- Job: a gloss black band round a reception robot's head that carries four cameras. It must not show bare material when scuffed.
- Below it: the housing's rim, 290 x 367 mm outside with 50 mm corner radii. This rim is the height datum.
- Above it: a cap that hangs over the band's outside from 80 mm up. The cap's inside fits a 290 x 367 mm outline, and its ceiling is at 95 mm.
- Cameras: one in the middle of the front, one in the middle of the rear, and one on each side 16.5 mm behind the side's middle. All are 35 mm up. Each has an M16 neck, a flat 42 mm flange and a mass of 25 g.
- Someone may push with 66 N in the middle of a side.
- Indoors; 200 a year.

Black acrylic is coloured right through and glossy without paint, so a scuff bares no other colour. A ring this size would need a costly mould for 200 a year. I cut a flat strip about 1.22 m long by laser, camera holes included, bend it hot round a form and weld the joint at the back, where it shows least.

The band is 3 mm thick and flush with the housing. It starts 0.2 mm above the rim and ends at 88 mm, so the cap overlaps it by 8 mm and can be bonded there. The straight runs between the corners give each camera flange a flat seat, with a 16.5 mm hole.

For the push I ignore the cap's help: 66 x 267 / 4 = 4,400 N mm on the section beside a hole, 107 mm³, is 41 MPa. The hole's edge raises this about 1.6 times, to 66 MPa. Acrylic breaks at about 70, so the band holds, but without the cap's help it has little to spare.

The part in build123d (millimetres):

```python
"""Head band. z = 0 is the floor, and the housing's rim lies at z = 907. The front faces -y; the middle of the sides is at y = 18.5."""

from build123d import *

WALL = 3  # shells, mouldings and sheet panels
CLEAR = {3: 3.4, 4: 4.5, 5: 5.5, 6: 6.6, 8: 8.5, 12: 12.5, 16: 16.5}  # holes for screws and threaded necks
TOWER_R = 50
NECK_TOP = 907
HEAD_W = 290
HEAD_FRONT = -165
HEAD_REAR = 202
BAND_Z = NECK_TOP + 0.2
BAND_TOP = 995
HEAD_CAMERA_Z = 942
HEAD_SIDE_Y = 35
UP = (0, 0, 1)
FRONT = (0, -1, 0)
REAR = (0, 1, 0)
LEFT = (-1, 0, 0)
RIGHT = (1, 0, 0)


def level(z):
    return Plane.XY.offset(z)


def facing(point, normal):
    """A place on a wall: z points out of it, x is level."""
    across = Vector(UP).cross(Vector(normal))
    return Plane(point, x_dir=across if across.length > 0.001 else RIGHT, z_dir=normal).location


def drill(holes):
    """Holes (place, diameter) through the wall of the shell that is being built."""
    for diameter in {d for _, d in holes}:
        with Locations(*[spot for spot, d in holes if d == diameter]):
            Cylinder(diameter / 2, 20, mode=Mode.SUBTRACT)


def head_plan(inset):
    with BuildSketch() as plan:
        with Locations((0, (HEAD_FRONT + HEAD_REAR) / 2)):
            RectangleRounded(HEAD_W - 2 * inset, HEAD_REAR - HEAD_FRONT - 2 * inset, TOWER_R - inset)
    return plan.sketch


def band_spots():
    places = (0, HEAD_FRONT), (HEAD_W / 2, HEAD_SIDE_Y), (0, HEAD_REAR), (-HEAD_W / 2, HEAD_SIDE_Y)
    return [facing((*place, HEAD_CAMERA_Z), way) for place, way in zip(places, (FRONT, RIGHT, REAR, LEFT))]


with BuildPart() as part:
    with BuildSketch(level(BAND_Z)):
        add(head_plan(0))
        add(head_plan(WALL), mode=Mode.SUBTRACT)
    extrude(amount=BAND_TOP - BAND_Z)
    drill([(spot, CLEAR[16]) for spot in band_spots()])

result = part.part
```
